On top of a robot's head is a round opening, 137 mm across, centred 5 mm ahead of the nod axis. Close it with a white cap that continues the head's curve and lets four microphones hear.

Heights are above the nod axis; x sideways, y back from it. The head's top is at 128 mm. Behind the axis it follows a 128 mm radius, ahead it falls about 2 mm by the cap's edge, and it drops 13.3 mm at 80 mm to each side. Ribs of the head shells stand 0.3 mm under the cap's rim at x ±45, front and rear, and support it when it is pressed.

The microphone board's top is at 105.6 mm, with 3.2 mm holes at (±24, −28) and (0, 24), open from below. It lies on a 1.5 mm sheet of the head's frame, which has holes in line with them. The microphones stand 60 mm from the cap's centre, front, back, left and right; each has a foam ring, 9 mm across and 1 mm high when fitted. A 40 × 30 mm touch foil sticks under the middle.

A hand may lean on it with 50 N. Yearly need: 1,500.

The cap is seen from above by every adult, so it is moulded in white ABS with no screw on top. It is 136 mm across, which leaves 0.5 mm all round, and its 2.5 mm shell follows the head's curve; only at the left and right edge does it lie about 0.4 mm lower than the head. That step breaks the curve and must go before the mould is cut: with a drop of 13.3 mm at 80 mm to each side instead of 14 mm (`arch` times 0.95), the cap keeps within about 0.2 mm of the head all round. The shells' ribs must then rise 0.2 mm with its rim. Touch sensing works through that wall.

Three 6 mm bosses come down to the microphone board. Tapping screws of 2.9 mm enter their 2.3 mm pilots from below and clamp the board too. A hand near the edge would load those bosses with a long lever, but the rim soon lands on the shells' ribs.

Over each microphone a duct, 8 mm outside and 5 mm inside, ends at 106.6 mm and squeezes the foam ring, so the microphone hears the room and not the inside of the head. Each duct opens through five 1 mm holes in a cross, small enough to pass unnoticed. Bosses and ducts all point down, along the mould's draw, and the parting line follows the cap's edge.

The part in build123d (millimetres):

```python
"""Crown."""

import functools
import math
from build123d import *

THIN = 2.5
DRAFT = math.tan(math.radians(1))
BOSS, PILOT = 7, 2.8  # for 3.5 tapping screws
SMALL_BOSS, SMALL_PILOT = 6, 2.3  # for 2.9 tapping screws
BOARD_T = 1.6
HEAD_R = 128
FACE_Y = -121
SEAM_ROW = (128.5, HEAD_R, 92, HEAD_R, 92, 10, 10)
FACE_ROW = (126.5, 123, 88, 121, 93, 8, 24)
PINHOLE, PINHOLE_PITCH = 1, 1.6  # five in a cross over each microphone
CROWN_D, CROWN_Y, MIC_R = 136, -5, 60
MIC_DUCT = (8, 5)
MIC_GASKET = (9, 4.8, 1)
TOP_Z = 104
CROWN_SCREWS = [(-24, -28), (24, -28), (0, 24)]
Z = Vector(0, 0, 1)


def polar(r, angle):
    return r * math.cos(math.radians(angle)), r * math.sin(math.radians(angle))


def circle_of(pcd, count, first=0):
    return [polar(pcd / 2, first + k * 360 / count) for k in range(count)]


def rod(d, start, way, length, end_d=None):
    plane = Plane(start, z_dir=way)
    return Solid.make_cylinder(d / 2, length, plane) if end_d is None else Solid.make_cone(d / 2, end_d / 2, length, plane)


def cut(*tools):
    add(list(tools), mode=Mode.SUBTRACT)


def drill(d, spots, plane=Plane.XY, depth=None):
    """Holes at the spots of a plane: from it along its normal, or through a sheet that lies on it."""
    cut(*[rod(d, plane.from_local_coords((*p, 0 if depth else -4)), plane.z_dir, depth or 8) for p in spots])


def post(d, tip, way, length):
    """A moulded boss that widens from its tip toward the wall."""
    return rod(d, tip, way, length, d + length * DRAFT * 1.2)


def cored(d, tip, way, depth):
    """A moulded pilot hole, with half a degree of draft."""
    return rod(d, tip, way, depth, d - depth * DRAFT * 1.05)


def bosses(skin, tips, way, d=BOSS, pilot=PILOT):
    """Screw bosses from their tips to the middle of the wall; each hole stops just short of the wall."""
    reach = [min((hit - Vector(t)).dot(way) for hit, _ in skin.find_intersection_points(Axis(t, way)) if (hit - Vector(t)).dot(way) > 0) for t in tips]
    return [post(d, t, way, n + 8).cut(cored(pilot, t, way, n - 2.5)) & skin for t, n in zip(tips, reach)]


def pinholes(ports):
    return [(u + du, v + dv) for u, v in ports for du, dv in [(0, 0)] + circle_of(2 * PINHOLE_PITCH, 4)]


@functools.cache
def crown_body(wall=0):
    """A smooth cap that follows the head's top."""
    w, top, corner = SEAM_ROW[:3]
    rise = lambda y: math.sqrt(HEAD_R ** 2 - y * y) if y > 0 else HEAD_R + (FACE_ROW[1] - HEAD_R) * (y / FACE_Y) ** 1.5
    arch = lambda y: (top - corner + (max(y, 0) / 40) ** 2) * (80 / w) ** 2
    tops = [(y, rise(y) - wall * math.hypot(1, rise(y + 0.5) - rise(y - 0.5))) for y in range(-80, 81, 16)]
    return Solid.make_loft([Wire([Edge.make_three_point_arc((-80, y, z - arch(y)), (0, y, z), (80, y, z - arch(y))), *Wire.make_polygon([(80, y, z - arch(y)), (80, y, 70), (-80, y, 70), (-80, y, z - arch(y))], close=False).edges()]) for y, z in tops])


MICROPHONES = [(x, y + CROWN_Y) for x, y in circle_of(2 * MIC_R, 4)]

feet = bosses(crown_body(THIN / 2), [(*p, TOP_Z + BOARD_T) for p in CROWN_SCREWS], Z, SMALL_BOSS, SMALL_PILOT)
ducts = bosses(crown_body(THIN / 2), [(*p, TOP_Z + BOARD_T + MIC_GASKET[2]) for p in MICROPHONES], Z, *MIC_DUCT)
with BuildPart() as crown:
    add(rod(CROWN_D, (0, CROWN_Y, 90), Z, 50) & crown_body())
    cut(crown_body(THIN))
    add(feet + ducts)
    drill(PINHOLE, pinholes(MICROPHONES), Plane.XY.offset(100), 40)

result = crown.part
```
